- Covers the top of a robot's tool head and carries a pan and tilt unit with camera and searchlight.
- Datum: the unit's pan axis, x forward, z across.
- It rests on two cross walls, 20 mm thick, centred on x = −80 and x = 168. Each has M8 threads at z = ±112. The front one is open at the top for 156 mm in the middle.
- It lies between side plates whose inner faces are 324 mm apart. Their tops slope down to the rear: level with its underside at x = 46, and 8 mm below it at the back wall.
- The unit's base is 180 mm across, with M6 screws at x = ±62. Two leads, 6 and 8 mm, come up through its centre.
- Unit and optics weigh 9.5 kg, centred about 140 mm up. Allow 3 g for rough ground.
- Fitters must reach valves and wiring below it.
- 12 a year; rain and dust.

A lid that is also a camera mount must be stiff and still come off. It is a flat S355 plate, laser-cut and drilled in a jig, held by four M8 screws through 9 mm holes.

Thickness follows from the M6 screws, which need about one diameter of thread: 6 mm, with no nuts to hold underneath. It is ample for bending. At 3 g the unit rocks with 9.5 × 29.4 × 0.14 = 39 Nm. On a strip as wide as the base, that is 36 MPa at most. The front wall is open under that strip, so its share, 39 / 0.248 = 157 N, crosses to the screws, 224 mm apart: 8.8 Nm, or 12 MPa on the 118 mm of plate ahead of the base.

The plate is 318 mm long and reaches past both walls. It is 323 mm wide, half a millimetre short of each side plate, so it drops in without filing. By itself the plate keeps that gap narrow only ahead of x = 46. Behind that the side plates fall away below it, and a wedge up to 8 mm high would let in rain and dust on each side. So a 12 × 3 mm flat is welded on edge under each side, flush with it, from x = −68 to 48. It reaches at least 4 mm below the side plate's top and carries the narrow gap on, but for 2 mm left free at the back wall so that the lid drops in. The weld runs along the flat's inner face, where no bead can fill the gap.

A 30 mm hole on the pan axis passes both leads where panning twists them least. Sharp edges could chafe them when the lid is lifted, so both have a 1 mm chamfer. Corners have a 6 mm radius and the outer edges are broken, since the lid is handled at every service.

The model, in build123d:

```python
"""Head lid, lying in XY about its middle plane: X forward, Y across (the brief's z), the pan axis at x = 310."""

from build123d import *

def grid(dx, dy, at=(0, 0)):
    return sorted({(at[0] + i * dx / 2, at[1] + j * dy / 2) for i in SIDES for j in SIDES})


def moved(points, at):
    return [(x + at[0], y + at[1]) for x, y in points]


SIDES = (1, -1)
SKIN = 6
CLEAR = {3: 3.2, 4: 4.5, 6: 6.6, 8: 9, 10: 11, 12: 13.5, 16: 17.5, 20: 22, 24: 26}
EDGE_BREAK = 0.25  # on cut edges that lie open to the hand
HEAD_WIDTH = 340
HEAD_WALL = 8
HEAD_BACK = 230
HEAD_FRONT = 478
HEAD_INSIDE = HEAD_WIDTH - 2 * HEAD_WALL
HEAD_LID_SCREWS = grid(HEAD_FRONT - HEAD_BACK, 224, ((HEAD_FRONT + HEAD_BACK) / 2, 0))
PAN_X = 310
PAN_SCREWS = grid(124, 0)
HEAD_LIP = (3, 12)  # a flat on edge under each side, where the side plates fall away
HEAD_LIP_X = (242, 358)
LEAD_CHAMFER = 1


def drill(points, d, on=Plane.XY, depth=2000):
    """Holes square to a plane: right through, or so deep to each side of it."""
    with Locations(*[on.location * Pos(*point) for point in points]):
        Hole(d / 2, depth)


def break_edges(piece, axis=Axis.Z):
    """Chamfers the edges on both faces of a plate, or on both ends of a tube."""
    levels = piece.edges().group_by(axis)
    chamfer(levels[0] + levels[-1], EDGE_BREAK)


def block(x, y, z, edge=0, mode=Mode.ADD):
    """A block between two values of x, y and z, its edges rounded."""
    solid = Solid.make_box(x[1] - x[0], y[1] - y[0], z[1] - z[0], Plane((x[0], y[0], z[0])))
    add(solid.fillet(edge, solid.edges()) if edge else solid, mode=mode)


with BuildPart() as p:
    block((HEAD_BACK - 30, HEAD_FRONT + 40), (0.5 - HEAD_INSIDE / 2, HEAD_INSIDE / 2 - 0.5), (-SKIN / 2, SKIN / 2))
    fillet(p.edges().filter_by(Axis.Z), 6)
    break_edges(p)
    drill(HEAD_LID_SCREWS, CLEAR[8])
    drill(moved(PAN_SCREWS, (PAN_X, 0)), 6)
    drill([(PAN_X, 0)], 30)
    chamfer(p.edges().filter_by(GeomType.CIRCLE).group_by(SortBy.RADIUS)[-1], LEAD_CHAMFER)  # the leads' hole is the largest circle
    for side in SIDES:
        edge = side * (HEAD_INSIDE / 2 - 0.5)
        block(HEAD_LIP_X, sorted((edge, edge - side * HEAD_LIP[0])), (-SKIN / 2 - HEAD_LIP[1], -SKIN / 2))
    chamfer(p.edges().group_by(Axis.Z)[0], EDGE_BREAK)  # the lower edges of both flats

result = p.part
```
